The pool robot shows its status through a slot in its nose, and this piece closes the slot and carries the light. Take the slot's centre on the nose's outer face as datum.

- The slot is 9 mm high, 70 mm wide at the top and 60 mm at the bottom, with 1.5 mm corners.
- The nose wall is 3 mm thick. It leans back about 0.3 mm per mm of height and curves back 1.5 mm at the slot's ends.
- Two 3 mm pins stand about 5 mm out of the wall's inner face, 42 mm left and right of the datum.
- The light is a potted bar, 54 × 5 × 7 mm, with four lamps in its front, 13 to 14 mm apart, and its lead at the back.

Behind the outer face there is 20 mm of room, and 57 mm to each side. The light must look blue-violet and even, and the slot dark when it is off. Expect sun, chlorine and knocks against walls. 30,000 a year.

The piece has to pass light, take knocks and hide what lies behind it, so it is moulded in dark-tinted, diffusing polycarbonate. The grade must be UV-stabilised, because plain polycarbonate yellows and turns brittle in the sun.

Its front follows the nose's curve and fills the slot with about 0.2 mm of play all round. It stands 0.2 mm proud, so the joint reads as a deliberate edge.

A flange of 96 × 15 mm, 2 mm thick, lies behind the wall with 0.1 mm left for adhesive. A knock from outside is carried by the glue there, not by the thin edge of the slot. Two 3.3 mm holes drop over the nose's pins and place the window while the glue sets.

The light sits in a pocket of 54.2 × 5.2 mm, open to the back, whose rim stands out behind the flange. About 4 mm of tinted material remains in front of the bar's middle, and just over 3 mm at its ends. A plain tint would not make the light even: it darkens but does not scatter, and lamps up to 14 mm apart, over three times that depth, would show as four spots. So the polycarbonate is a diffusing grade with the dark tint kept, since an untinted one would look milky when the light is off.

The grade alone cannot bridge 14 mm. Lamps merge behind a diffuser when they stand no further apart than its depth, and a bar set 14 mm back would need 14 + 7 = 21 mm of the 20 mm of room. The bar's designer is therefore asked for 17 lamps, 3 mm apart, in place of the four. They take 16 × 3 = 48 mm of the bar's 54 mm, so its size and lead stay, and the pocket suits it. The light then reads as one strip, about as long as the bar, that fades toward the slot's ends. Scattering costs brightness, so the strength of the tint is still to be settled on moulded samples with that bar behind them. The gate is on the flange, where nobody sees it.

The part in CadQuery (millimetres):

```python
"""Window, placed as on the robot: +x is the robot's left, +y its rear and +z up. The slot's centre on the nose's outer face lies at about (0, -50.4, 202.5)."""

import math
import cadquery as cq

SIDES = (1, -1)  # left, right
WALL = 3
DRAFT = 0.6
LID_X = 118
NOSE_EDGE = 144
NOSE_ROWS = [(-66, 112, -49, 112, -40, 112), (-63, 142, -46, 142, -37, 142), (-57, 176, -40, 176, -31, 174), (-49, 207, -32, 206, -23, 200),
             (-41, 228, -25, 225, -17, 214), (-27, 245, -13, 240, -8, 226), (-4, 256, 4, 249, 7, 235), (32, 264, 32, 257, 32, 243)]
WINDOW, WINDOW_PIN_X, LIGHT = [(-35, 207), (-30, 198), (30, 198), (35, 207)], 42, (54, 5, -46.6, 202.5)  # the light strip: length, height, y, z


def tan(degrees):
    return math.tan(math.radians(degrees))


def front(y, z=0):
    """A workplane across the length: sketches in x, z, its normal -y."""
    return cq.Workplane("XZ", origin=(0, y, z))


def flared(plane, w, h, length):
    """A rectangle drawn out from a plane, along its normal or against it; it widens by the draft."""
    by = abs(length) * tan(DRAFT)
    return plane.rect(w, h).workplane(offset=length).rect(w + 2 * by, h + 2 * by).loft(ruled=True)


def even(rows, count, step):
    """Rows at even steps on smooth curves through the given ones; step(a, b) is the distance between two rows."""
    steps = [step(a, b) for a, b in zip(rows, rows[1:])]
    rates = [[(v - u) / h for u, v in zip(a, b)] for a, b, h in zip(rows, rows[1:], steps)]
    slopes = [rates[0], *([(p * k + q * h) / (h + k) if p * q > 0 else 0 for p, q in zip(a, b)] for a, b, h, k in zip(rates, rates[1:], steps, steps[1:])), rates[-1]]
    out = []
    for i in range(count):
        s, k = i * sum(steps) / (count - 1), 0
        while k < len(steps) - 1 and s > steps[k]:
            s, k = s - steps[k], k + 1
        t, h = s / steps[k], steps[k]
        out.append([(1 + 2 * t) * (1 - t) ** 2 * a + t * (1 - t) ** 2 * h * p + t * t * (3 - 2 * t) * b + t * t * (t - 1) * h * q
                    for a, b, p, q in zip(rows[k], rows[k + 1], slopes[k], slopes[k + 1])])
    return out


def crown(x, middle, at_seam, edge_x, at_edge):
    """A height or depth across the nose: nearly flat in the middle, falling away beyond LID_X."""
    u, v = LID_X / edge_x, x / edge_x
    steep = ((at_seam - middle) - (at_edge - middle) * u ** 2) / (u ** 6 - u ** 2)
    return middle + (at_edge - middle - steep) * v ** 2 + steep * v ** 6


def spline(points):
    return cq.Edge.makeSpline(points, parameters=[float(i) for i in range(len(points))])


def nose_body(depth=0):
    """The nose, as a solid that lies depth below the skin and runs back from it."""
    rows = even(NOSE_ROWS, 17, lambda a, b: math.dist(a[:2], b[:2]))
    xs = [NOSE_EDGE * k / 8 for k in range(-8, 9)]
    grid = [[cq.Vector(x, crown(x, r[0], r[2], NOSE_EDGE, r[4]), crown(x, r[1], r[3], NOSE_EDGE, r[5])) for x in xs] for r in rows]
    near = lambda i, j: grid[min(max(i, 0), len(rows) - 1)][min(max(j, 0), len(xs) - 1)]
    sunk = [[q + (near(i + 1, j) - near(i - 1, j)).cross(near(i, j + 1) - near(i, j - 1)).normalized() * depth for j, q in enumerate(row)] for i, row in enumerate(grid)]
    skin = cq.Solid.makeLoft([cq.Wire.assembleEdges([spline(row)]) for row in sunk]).Faces()[0]
    return cq.Solid.extrudeLinear(skin, cq.Vector(0, 150, 0))


def nose_layer(outer, inner, region):
    """What lies between two depths below the nose's skin, inside a region."""
    return region.intersect(cq.Workplane(obj=nose_body(outer))).cut(cq.Workplane(obj=nose_body(inner)))


def make_window():
    """Moulded in a UV-stabilised, diffusing polycarbonate with a dark tint."""
    length, height, y, z = LIGHT
    # 0.1 clear of the slot all round, with corners of radius 1.5
    pane = front(-40).polyline(WINDOW).close().offset2D(-1.6).offset2D(1.5).extrude(20, taper=DRAFT)
    flange = front(-30, z).rect(96, 15).extrude(30).edges("|Y").fillet(3)
    holder = flared(front(-41, z), length + 4, height + 3.2, 12).intersect(cq.Workplane(obj=nose_body(2.5)))
    pocket = flared(front(y, z), length + 0.2, height + 0.2, -8)  # pocket for the light; the material left before it spreads lamps 3 mm apart
    pins = front(-38, z).pushPoints([(s * WINDOW_PIN_X, 0) for s in SIDES]).circle(3.3 / 2).extrude(12)
    return (
        nose_layer(-0.2, 4, pane)
        .union(nose_layer(WALL + 0.1, WALL + 2.1, flange))
        .union(holder)
        .cut(pocket)
        .cut(pins)
    )


result = make_window()
```
